Each road wheel of a tracked robot swings on an arm, and this part is the arm's pivot. Measure outward from the outer face of the side frame.
- Frame: S355 plate, 7.94 mm thick, with a 26.2 mm hole. Its back lies flat on the hull, so nothing may stand out there.
- Arm hub: two plain bushes of 25 mm bore; with their flanges it fills 1.56 to 64.56 mm. It swings through 30° and must stay on its pivot, yet come off outward for service.
- Worst case, the robot's 2.93 kN on two wheels: 710 N along the arm at the hub's middle, plus 95 N·m tipping the hub.
- Mud, grit and standing water.
- Quantity: 1,600 a year.

This is a cantilever, so its root decides the diameter. Adding the loads as if they lay in one plane gives 95 + 710 × 0.032 = 118 N·m. In the 24.95 mm journal that is 77 MPa, comfortable for S355, which also welds well to the frame. The journal leaves 0.05 mm of play in the bushes.

A 26 mm spigot enters the frame by 6 mm. It stops 1.94 mm short of the back, which leaves a recess for a plug weld that can be dressed flush. A 34 mm collar, 1.4 mm thick, squares the pin to the plate and gives the inner bush flange a face to run on.

Outside the hub, a groove 1.3 mm wide and 23.9 mm in diameter takes a standard 25 mm circlip, which holds the arm and lets it come off outward. End play is about 0.4 mm. The tip has a 1 mm chamfer to enter the bushes. All but a cross hole for grease is round about one axis, and the pin is turned from bar.

Nothing seals the bushes against mud and standing water, and a bare steel journal would rust and wear them. So the pin has a way for grease: an M6 nipple in the tip, screwed in after welding, a 5 mm bore 40 mm deep from there, made with the thread's own tap drill, and a 4 mm cross hole 33 mm from the frame, which opens into the gap between the two bushes. Pumped in at assembly and after each wet job, fresh grease pushes the grit out at both ends of the hub. The cross hole's edge is rounded, so that the bushes slide over it unscored. The pin carries less than half the root's moment there, so even a threefold peak at the hole's edge stays below 120 MPa.

CAD program (FreeCAD, mm):

```python
"""Pivot pin."""

import FreeCAD as App
import Part
from FreeCAD import Vector

PIVOT_PIN = [(0, -6), (26, -6, 0.5), (26, 0), (34, 0), (34, 1.4), (24.95, 1.4), (24.95, 64.7), (23.9, 64.7), (23.9, 66), (24.95, 66), (24.95, 69, 1), (0, 69)]
# Grease enters by a nipple in the tip and leaves between the bushes.
GREASE_BORES = [(6, 8), (5, 40)]  # diameter and depth: the M6 thread, drawn at its nominal diameter, and its tap drill run on
GREASE_OUTLET = (4, 33)  # the cross hole's diameter and z


def chamfered(corners):
    """A turned piece's corners as points (radius, z), each chamfer as two."""
    points, out = [Vector(c[0] / 2, 0, c[1]) for c in corners], []
    for k, (corner, point) in enumerate(zip(corners, points)):
        near = (points[k - 1], points[(k + 1) % len(points)])
        out += [point + (other - point).normalize() * corner[2] for other in near] if len(corner) > 2 else [point]
    return out


def half_section(corners):
    points = chamfered(corners)
    return Part.Face(Part.makePolygon(points + points[:1]))


corners = PIVOT_PIN

part = half_section(corners).revolve(Vector(0, 0, 0), Vector(0, 0, 1), 360)
for diameter, depth in GREASE_BORES:
    part = part.cut(Part.makeCylinder(diameter / 2, depth, Vector(0, 0, corners[-1][1]), Vector(0, 0, -1)))
# from outside the journal to the axis
part = part.cut(Part.makeCylinder(GREASE_OUTLET[0] / 2, 15, Vector(15, 0, GREASE_OUTLET[1]), Vector(-1, 0, 0)))

result = part.removeSplitter()
Part.show(result)
```
